- Half of a clear air pillow that pads a robot's shoulder where a hugging visitor's head or arm comes to rest. Two of these, one turned over, make a pillow.
- Shoulder housing: a box 85 mm long outward from the torso, 92 mm high and 52 mm deep. Two pillows lie one above the other on its front, at 48 mm pitch, and one on its roof.
- Each pillow's middle is 51 mm out from the torso's wall. It may overhang the housing's outer end.
- Two clear PVC straps, 15 mm wide, go round the housing 36 mm apart, and the pillows are fixed to them.
- A 4 mm inflation valve must be reachable from a long side.
- Pressed by hand or head, about 50 N. Indoors.
- 24 halves a year.

The pitch on the housing's front fixes the width. With a 2 mm weld flange all round, a 44 mm pillow measures 48 mm, so two lie edge to edge and one fits the 52 mm roof. Its length is 92 mm, or 96 mm with the flange, which stays 3 mm clear of the torso.

Each half is 22 mm high, so a visitor has 44 mm of air before the metal. The walls lean in by 4° to leave the form, and the upper edge has a radius of 16 mm, because film thins and creases at a sharp corner.

Clear plasticised PVC film is vacuum-formed to about 0.4 mm. It welds by high frequency to its twin and to PVC straps, so the pillow needs no screw or glue. Half a passage for the valve's 4 mm stem crosses the flange in the middle of one long side.

CAD program (OpenSCAD, mm):

```openscad
// Shoulder cushion.

$fn = 96;

film = 0.4;             // cushion film
seam = 2;               // its welded flange
spout_d = 4;            // the valve's stem
pillow = [92, 44];
pillow_high = 22;
pillow_r = 19;          // corners in plan, at the seam
crown_r = 16;           // rounding around the top
taper = 4;
eps = 0.01;

edge = pillow.y / 2 + seam;

// Half of a round pillow's section: tapered wall, rounded crown, flat top.
module pillow_section(r, high, crown, below) {
    steps = 24;
    crown_z = high - crown;
    crown_x = r - crown_z * tan(taper) - crown / cos(taper);
    polygon(concat(
        [[0, -below], [r + below * tan(taper), -below]],
        [for (i = [0 : steps])
            let (a = taper + (90 - taper) * i / steps)
            [crown_x + crown * cos(a), crown_z + crown * sin(a)]],
        [[0, high]]
    ));
}

// Half a pillow, less the film; below extends it under the seam.
module air_pillow(inset, below = 0) {
    hull()
        for (x = [-1, 1], y = [-1, 1])
            translate([x * (pillow.x / 2 - pillow_r), y * (pillow.y / 2 - pillow_r), 0])
                rotate_extrude()
                    pillow_section(pillow_r - inset, pillow_high - inset, crown_r - inset, below);
}

module pillow_seam() {
    linear_extrude(film)
        offset(r = seam)
            square(pillow, center = true);
}

module dome(d, below) {
    intersection() {
        circle(d = d);
        translate([-d / 2 - 1, -below])
            square([d + 2, d / 2 + 1 + below]);
    }
}

// Half the passage for a valve, from inside the cushion to the seam's edge.
module spout(d, over = 0) {
    translate([0, edge + over, 0])
        rotate([90, 0, 0])
            linear_extrude(seam + 3 + over)
                dome(d, over);
}

difference() {
    union() {
        air_pillow(0);
        pillow_seam();
        spout(spout_d + 2 * film);
    }
    air_pillow(film, eps);
    spout(spout_d, eps);
}
```
